A roller chain on a planter runs between two shafts in a closed, greased case. The case splits along the chain's middle plane. Design the halves.

- The shafts are 196.3 mm apart. The chain reaches 49.7 mm from the first shaft's axis, 27 mm from the second's, and 5 mm to each side of the middle plane.
- Each shaft runs in sealed 6906 bearings (47 mm outside, 9 wide), standing 31 mm from the plane on both sides. Sleeves in them carry the 19 mm hexagon shafts, with 0.1 mm of play. The first shaft passes on through both outer faces; the second leaves by one and ends 2 mm inside the other.
- The outer face is 45 mm from the plane. The case hangs by two M8 screws there, 38 mm from the first shaft toward the second, 28 mm apart.
- Chain pull up to 2.6 kN.
- Splashing mud, pressure washing.
- 300 cases a year.

If both halves are the same piece, one die makes 600 a year. So the screw pattern is mirrored: three M5 clearance holes on one side of the lip, three M5 threads on the other. Turned face to face, each screw finds a thread. Two 5 mm dowels on the centre line set the halves.

The half is gravity die cast in A356 with 5 mm walls and 2° of draft. Inside it is rounded to 53 and 30 mm, which keeps about 3 mm round the chain, and it is 10 mm deep.

Only the bearings need more depth. Round pads rise from the shallow tray to 45 mm and hold the bearings 31 mm out, so 2.6 kN of chain pull is shared by two bearings on each shaft, 1.3 kN each. About 5 mm of metal surrounds each seat. The M8 threads are blind, so water can't follow them in. At the shafts the bearings' seals keep it out, but not from the 0.1 mm of play between hexagon and sleeve, where a pressure washer could drive it into the case. So all four sleeves are coated inside with non-setting sealant just before the shafts go in. Hexagon and sleeve turn as one, so the film isn't rubbed away. A shaft that has been drawn out goes back on fresh sealant. One more small screwed hole serves for grease.

The model, in CadQuery:

```python
"""Feed case half."""

import math
import cadquery as cq


def sin(degrees):
    return math.sin(math.radians(degrees))


def cos(degrees):
    return math.cos(math.radians(degrees))


def tan(degrees):
    return math.tan(math.radians(degrees))


def polar(radius, angle, centre=(0, 0)):
    return (centre[0] + radius * cos(angle), centre[1] + radius * sin(angle))


def heading(a, b):
    return math.degrees(math.atan2(b[1] - a[1], b[0] - a[0]))


SIDES = (-1, 1)  # left, right
DRAFT = 2  # castings
PITCH = {5: 0.8, 8: 1.25}
CLEAR = {5: 5.5}
CAP_HEAD = {5: (8.5, 4)}  # ISO 4762: head, key
BEARINGS = {"6906": (30, 47, 9, 45)}
CHAIN_PITCH = 9.525
SPROCKET_TEETH = (15, 30)
FEED_CENTRES = 196.3
CASE_HALF = 45
CASE_SEAT = 31
CASE_BOLT = (38, 14)
CHAIN_PLUG = [(100, 18)]


def hull(circles, z, grow=0.0):
    """A taut band round circles (x, y, r), which are given counterclockwise round it."""
    circles = [(x, y, r + grow) for x, y, r in circles]
    pairs = list(zip(circles, circles[1:] + circles[:1]))
    ways = [heading(a, b) - math.degrees(math.acos((a[2] - b[2]) / math.dist(a[:2], b[:2]))) for a, b in pairs]
    band = cq.Workplane("XY", origin=(0, 0, z)).moveTo(*polar(circles[0][2], ways[0], circles[0]))
    for (_, b), way, following in zip(pairs, ways, ways[1:] + ways[:1]):
        middle = way + (following - way) % 360 / 2
        band = (
            band.lineTo(*polar(b[2], way, b))
            .threePointArc(polar(b[2], middle, b), polar(b[2], following, b))
        )
    return band.close().val()


def drafted(circles, z0, z1, grow=0.0, draft=DRAFT):
    """A band round circles that narrows by the draft from z0 to z1."""
    wires = [hull(circles, z0, grow), hull(circles, z1, grow - abs(z1 - z0) * tan(draft))]
    return cq.Workplane(obj=cq.Solid.makeLoft(wires, True))


def holes(part, points, d, z0, z1):
    return part.cut(cq.Workplane("XY", origin=(0, 0, z0)).pushPoints(points).circle(d / 2).extrude(z1 - z0))


def blind_threads(part, points, d, mouth, end):
    """Tapped holes from mouth to end, with the tap drill two pitches deeper."""
    part = holes(part, points, d, mouth, end)
    return holes(part, points, round(d - PITCH[d] + 0.01, 1), mouth, end + math.copysign(2 * PITCH[d], end - mouth))


def bearing_seat(part, at, number, face, through, top):
    """The seat of a bearing that stands on z = face, with a relief for its inner ring and a way through."""
    _, outside, width, _ = BEARINGS[number]
    part = holes(part, [at], outside, 0, face + width)
    part = holes(part, [at], max(through, round(0.85 * outside)), 0, face + width + 1)
    return holes(part, [at], through, 0, top)


def case_bolts(at, turn):
    return [polar(CASE_BOLT[1], turn + 90 * s, polar(CASE_BOLT[0], turn, at)) for s in SIDES]


def sprocket_r(teeth):
    return CHAIN_PITCH / 2 / sin(180 / teeth)


PLAN = [(0, 0, round(sprocket_r(SPROCKET_TEETH[1])) + 12), (FEED_CENTRES, 0, 35)]
WALL = 5
ROOM = 10
DEPTH = 15
LIP = 12
LIP_T = 8


def casting():
    """An open case half: its joint face at z = 0 and its back toward +z."""
    part = drafted(PLAN, 0, LIP_T, LIP).union(drafted(PLAN, LIP_T, DEPTH))
    part = part.faces(">Z").edges().fillet(WALL * 0.8)
    for (x, _, _), turn in zip(PLAN, (0, 180)):
        circles = [(x, 0, 30), *((*bolt, 11) for bolt in case_bolts((x, 0), turn))]
        part = part.union(drafted(circles, ROOM, CASE_HALF))
    room = drafted(PLAN, -1, ROOM, tan(DRAFT) - WALL).faces(">Z").edges().fillet(3)
    return part.cut(room)


def case_screws():
    """Those on one side of the lip, which go into the like half that faces it, and the two dowels."""
    (_, _, a), (centres, _, b) = PLAN
    screws = [polar(a + 6.5, 115), (centres / 2, (a + b) / 2 + 6.5), polar(b + 6.5, 65, (centres, 0))]
    return screws, [(-a - 6, 0), (centres + b + 6, 0)]


def make_feed_case_half():
    screws, pins = case_screws()
    part = casting()
    # Non-setting sealant in the sleeves shuts the play round the hexagon shafts, which the bearings' seals don't cover
    for (x, _, _), turn in zip(PLAN, (0, 180)):
        part = bearing_seat(part, (x, 0), "6906", CASE_SEAT, 24, CASE_HALF)
        part = blind_threads(part, case_bolts((x, 0), turn), 8, CASE_HALF, CASE_HALF - 18)
    part = holes(part, CHAIN_PLUG, 5, ROOM, DEPTH)
    part = holes(part, screws, CLEAR[5], 0, LIP_T)
    part = holes(part, screws, CAP_HEAD[5][0] + 1, LIP_T - 1, LIP_T)
    part = holes(part, [(x, -y) for x, y in screws], 5, 0, LIP_T)
    return holes(part, pins, 5, 0, LIP_T)


result = make_feed_case_half()
```
